- Floor of a vehicle's battery box; it carries a 90 kg pack and comes off downward with it.
- Datum: middle of the box, at the underside of two cross bars. x runs along the vehicle.
- Bars: centred at x = ±350, each with M8 threads at y = 0 and ±260.
- Corner posts: 40 mm square at x = ±350, y = ±345. Between them there is room out to y = ±363.5.
- Pack: 620 × 560 mm, standing at height 0, with M8 threads underneath on 540 × 480 mm. Its base needs air.
- Side panels: their inner faces lie at y = ±363.5. They need M6 fixings at x = 0 and ±295, 41.5 mm up.
- Load: 3 g vertically, 2.65 kN.
- Stones, mud and washing from below.
- 200 a year.

Between the bolt rows the floor spans 700 mm, so 2.65 kN spread over it gives 232 N·m. A flat 2.5 mm sheet, less its air openings, would see about 500 MPa and fold.

I turn up both long edges by 67 mm overall. The stress falls to about 40 MPa, and the lips double as the fixing faces for the side panels. Each has three 9 mm holes for M6 rivet nuts.

The blank is laser cut from galvanised DX51D, since stones would soon chip paint alone, and folded twice. The floor is 740 mm long to reach under the bars. At the posts it narrows to 646 mm, and the lips stop short of them.

Six 9 mm holes take the tray bolts and four take the pack's screws. Four openings of 180 × 140 mm let air to the base, with 20 mm corner radii.

The part in FreeCAD (millimetres):

```python
"""Battery tray. z = 0 is its underside, 2.5 mm below the brief's datum."""

import FreeCAD as App
import Part
from FreeCAD import Vector

SIDES = (-1, 1)  # left, right
DOWN = Vector(0, 0, -1)
UP = Vector(0, 0, 1)
CLEAR = {3: 3.4, 4: 4.5, 5: 5.5, 6: 6.6, 8: 9, 10: 11, 12: 13.5}  # ISO 273, medium
RIVET_NUT = {4: (6.1, 9, 4.5, 1), 5: (7, 11, 5.5, 1.3), 6: (9, 12.5, 6.5, 3)}  # where a screw goes into a thin wall: hole, length as set, thread, grams
TUBE = 40
RAIL_Y = 345
FRAME_HALF, BETWEEN = RAIL_Y + TUBE / 2, 2 * RAIL_Y - TUBE
BELLY_POSTS = (675, 1375)
BELLY_X, BELLY_LONG = sum(BELLY_POSTS) / 2, BELLY_POSTS[1] - BELLY_POSTS[0] - TUBE
SHEET, THIN = 2.5, 1.5
TRAY_Z = 208
TRAY_LIP = 275
TRAY_BOLTS = (-260, 0, 260)
PANEL_LOW_SCREWS = (730, BELLY_X, 1320)
PANEL_LOW_Z = 252
BATTERY_SCREWS = (540, 480)


def corners(long, wide, z=0, x=0):
    return [Vector(x + i * long / 2, j * wide / 2, z) for i in SIDES for j in SIDES]


def drill(points, d, depth, way=DOWN):
    return [Part.makeCylinder(d / 2, depth, point, way) for point in points]


def rectangle(x, y, thick, radius=0):
    plate = Part.makeBox(x[1] - x[0], y[1] - y[0], thick, Vector(x[0], y[0], 0))
    if radius:
        plate = plate.makeFillet(radius, [e for e in plate.Edges if e.BoundBox.ZLength > thick / 2])
    return plate


def square(long, wide, thick, radius=0):
    return rectangle((-long / 2, long / 2), (-wide / 2, wide / 2), thick, radius)


def fold(at, out, up, span, legs, t):
    """Flanges off a sheet's edge, whose middle is at on the underside. Legs are (angle, straight length), positive up; the inside radius is t."""
    axis = out.cross(up)
    ends, way, normal = [at, at + up * t], out, up
    start = Part.LineSegment(*ends).toShape()
    under, over = [], []
    for angle, long in legs:
        centre = ends[1] + normal * t if angle > 0 else ends[0] - normal * t
        turn, midway = App.Rotation(axis, angle), App.Rotation(axis, angle / 2)
        way, normal = turn.multVec(way), turn.multVec(normal)
        tips = []
        for end, side in zip(ends, (under, over)):
            arm = end - centre
            bent = centre + turn.multVec(arm)
            tip = bent + way * long
            side.append(Part.Arc(end, centre + midway.multVec(arm), bent).toShape())
            side.append(Part.LineSegment(bent, tip).toShape())
            tips.append(tip)
        ends = tips
    tip_edge = Part.LineSegment(*ends).toShape()
    section = Part.Face(Part.Wire([start] + over + [tip_edge] + under[::-1]))
    return section.translated(axis * (-span / 2)).extrude(axis * span)


half = FRAME_HALF - THIN - 2 * SHEET
tray = square(BELLY_LONG + 2 * TUBE, BETWEEN - 4, SHEET, 6)
sheets = [square(BELLY_LONG - 4, 2 * half, SHEET)]
cuts = []
for s in SIDES:
    sheets.append(fold(Vector(0, s * half, 0), Vector(0, s, 0), UP, BELLY_LONG - 4, [(90, TRAY_LIP - TRAY_Z - 2 * SHEET)], SHEET))
    cuts += drill([Vector(x - BELLY_X, s * (FRAME_HALF - THIN), PANEL_LOW_Z - TRAY_Z) for x in PANEL_LOW_SCREWS], RIVET_NUT[6][0], SHEET, Vector(0, -s, 0))
cuts += drill([Vector(x - BELLY_X, y, SHEET) for x in BELLY_POSTS for y in TRAY_BOLTS] + corners(*BATTERY_SCREWS, SHEET), CLEAR[8], SHEET)
for x, y, _ in corners(BATTERY_SCREWS[0] / 2, BATTERY_SCREWS[1] / 2):
    cuts.append(rectangle((x - 90, x + 90), (y - 70, y + 70), SHEET, 20))  # air for the pack

tray = tray.multiFuse(sheets).removeSplitter()
result = tray.cut(cuts).removeSplitter()
Part.show(result)
```
